- Seal the joint between an outdoor switchgear cabinet and its concrete pad, along the front or rear sill. Rain, insects and a 1.6 mm probe wire must stay out for decades.
- Datum: the cabinet's outer face and its centreline.
- The sill's foot, with the wall at each end, is 2,083 mm wide and reaches 80 mm in from the face. The seal must not show outside it.
- Side seals start 80 mm in and cover the outer 50 mm at each end.
- Two anchor bolts stand 900 mm either side of the centreline, 56 mm in. Round each lies a steel washer, 37 mm across and 3 mm thick, which carries the cabinet and sets the gap.
- The anchors, and the washers with them, may sit 6 mm off in any direction.
- The concrete is not perfectly flat.
- 800 a year.

The washers fix the gap at 3 mm, so the seal has to be thicker than that when free and soft enough to close. I use closed-cell foam 4.5 mm thick. It is squeezed by 1.5 mm, a third of its thickness, and that squeeze also takes up unevenness in the concrete. Closed cells don't soak up water.

The strip is 2,081 × 79 mm, held 1 mm back from the cabinet's outer faces.

A 37 mm washer that can shift 6 mm each way needs 49 mm of room. Centred 56 mm in, that room reaches 80.5 mm, past the strip's inner edge. Each cut-out is therefore an open notch with a round end. In front of it 30.5 mm of foam runs on unbroken, and this part does the sealing.

The outline is flat, so a laser cuts it from sheet without a die.

The part in build123d (millimetres):

```python
"""Sill gasket."""

from math import atan2, degrees, hypot
from build123d import *

WIDTH = 2083
WALL_X = WIDTH / 2
ANCHOR_X, ANCHOR_IN, ANCHOR_HOLE_D = 900, 56, 24  # the hole is in the sill's foot, and lets a 12 mm anchor sit 6 off either way; half its size is that whole shift of 12
GASKET_FREE, STOP_WASHER = 4.5, (37, 13)  # the washers keep the foam from being squeezed by more than a third
SILL_FOOT = 80
CUT = Mode.SUBTRACT
PLANES = {"X": (Plane.YZ, (1, 0, 0)), "Y": (Plane.XZ, (0, 1, 0)), "Z": (Plane.XY, (0, 0, 1))}


def rect(u0, u1, v0, v1, radius=0):
    with BuildSketch() as shape:
        with Locations(((u0 + u1) / 2, (v0 + v1) / 2)):
            Rectangle(abs(u1 - u0), abs(v1 - v0))
        if radius:
            fillet(shape.vertices(), radius)
    return shape.sketch


def slot(width, *points):
    """A band with round ends along a line of points."""
    with BuildSketch() as shape:
        for a, b in zip(points, points[1:]):
            with Locations(((a[0] + b[0]) / 2, (a[1] + b[1]) / 2)):
                SlotCenterToCenter(hypot(b[0] - a[0], b[1] - a[1]), width, rotation=degrees(atan2(b[1] - a[1], b[0] - a[0])))
    return shape.sketch


def prism(sketch, axis, start, end, mode=Mode.ADD):
    """Extrudes a sketch along an axis. Its u and v are y and z for "X", x and z for "Y", x and y for "Z"."""
    plane, way = PLANES[axis]
    extrude(Pos(Vector(way) * start) * (plane * sketch), end - start, dir=way, mode=mode)


with BuildPart() as gasket:
    prism(rect(-WALL_X + 1, WALL_X - 1, 1, SILL_FOOT), "Z", -GASKET_FREE, 0)
    for x in (-ANCHOR_X, ANCHOR_X):
        prism(slot(STOP_WASHER[0] + ANCHOR_HOLE_D / 2, (x, ANCHOR_IN), (x, SILL_FOOT)), "Z", -GASKET_FREE, 0, CUT)

result = gasket.part
```
